Grippers bolt to this piece, the last one on the robot. The tool face must follow ISO 9409-1, size 200: rim Ø250 h8, centre bore Ø125 H7, one Ø12 H7 pin hole and six M12 on a 200 circle, at 30°, 90° and so on from the pin.

Above it is the output of the tool axis reducer: a flat face with a spigot Ø100, 4 long, twelve M10 threads on a 156 circle, 20 deep, and an Ø8 clocking hole on that circle. A rotary union Ø68 in the middle must stay reachable. The reducer's fixed case, Ø262, has an Ø12 hole on the 200 circle, which we want to use for zeroing the axis. Its underside lies 12 above the flat face, and the heads of its screws, on a 240 circle, hang down to 2 above that face.

It carries 600 kg and turns with up to 1,750 N m. Grippers are changed often. 40 a year.

Frequent gripper changes wear threads, so I choose tempered 42CrMo4, turned from tube because the middle is open anyway. The piece is 19 thick and 260 across, with the standard's 250 rim on its lower 8 mm.

From below, the bore is 125 for 10 mm; above that it narrows to 100 and centres on the reducer's spigot. The rotary union stays open to the gripper.

Twelve M10 screws go up from the tool face, their heads sunk 11 deep so that the gripper sits flat, with 8 mm of steel under each. At 1,750 N m each passes 1.9 kN by friction. A Ø8 hole in the back, midway between two screws, takes the clocking pin.

The M12 threads run right through for the full 19 mm. I add five more between the standard six, so grippers have spare places. Gripper screws must enter no more than 25 mm: at 31 mm they run against the reducer's fixed case and jam the axis. The Ø12 pin hole also runs through: a pin pushed up into the reducer's case sets the axis to zero.

The model, in CadQuery:

```python
"""Tool flange, drawn about the tool axis. Heights count from the robot's wrist pivot: the tool face looks down at z = -182, and the back meets the reducer at z = -163."""

import math
import cadquery as cq

TOOL_DROP = 182
LEAD_IN = 1
CLEARANCE = 11
COUNTERBORE = 18

TOOL_D, TOOL_BACK, TOOL_PILOT = 260, -163, 100
TOOL_CIRCLE, TOOL_RIM, TOOL_BORE, TOOL_PIN, TOOL_STEP = 200, 250, 125, 12, -174      # ISO 9409-1-200-6-M12: rim 250 h8, bore 125 H7, a pin of 12 H7, six M12 at 30, 90 and so on from it; five more lie between them
TOOL_SCREWS, TOOL_SEAT = 156, -171
TOOL_DOWEL = (78 * math.cos(math.radians(195)), 78 * math.sin(math.radians(195)))
TOOL_ZERO = (TOOL_CIRCLE / 2, 0)          # the pin's hole runs through; a pin in it and in the reducer's case sets the tool axis to zero

# (radius, z) corners of the half section
TOOL_PROFILE = [
    (TOOL_BORE / 2, -TOOL_DROP + LEAD_IN),
    (TOOL_BORE / 2 + LEAD_IN, -TOOL_DROP),
    (TOOL_RIM / 2 - LEAD_IN, -TOOL_DROP),
    (TOOL_RIM / 2, -TOOL_DROP + LEAD_IN),
    (TOOL_RIM / 2, TOOL_STEP),
    (TOOL_D / 2 - 1, TOOL_STEP),
    (TOOL_D / 2, TOOL_STEP + 1),
    (TOOL_D / 2, TOOL_BACK - 2),
    (TOOL_D / 2 - 2, TOOL_BACK),
    (TOOL_PILOT / 2 + LEAD_IN, TOOL_BACK),
    (TOOL_PILOT / 2, TOOL_BACK - LEAD_IN),
    (TOOL_PILOT / 2, TOOL_STEP + 2),
    (TOOL_BORE / 2, TOOL_STEP + 2),
]

# The tool face, seen from below: its y runs downward.
tool_face = cq.Workplane(cq.Plane(origin=(0, 0, -TOOL_DROP), xDir=(1, 0, 0), normal=(0, 0, -1)))

piece = (
    cq.Workplane("XZ")
    .polyline(TOOL_PROFILE)
    .close()
    .revolve(360, (0, 0), (0, 1))
    # M12 threads, drawn at their full diameter
    .copyWorkplane(tool_face)
    .polarArray(TOOL_CIRCLE / 2, 30, 300, 11)
    .hole(12)
    # reamed hole for the pin
    .pushPoints([TOOL_ZERO])
    .hole(TOOL_PIN)
    # M10 screws into the reducer
    .polarArray(TOOL_SCREWS / 2, 0, 360, 12)
    .cboreHole(CLEARANCE, COUNTERBORE, TOOL_DROP + TOOL_SEAT)
)

# Blind dowel hole in the back: reamed to 8, over the point of a 7.8 drill
dowel_hole = (
    cq.Workplane("XZ")
    .polyline([(0, 0), (4, 0), (4, -12), (3.9, -12), (0, -12 - 0.6 * 3.9)])
    .close()
    .revolve(360, (0, 0), (0, 1))
    .translate((*TOOL_DOWEL, TOOL_BACK))
)

result = piece.cut(dowel_hole)
```
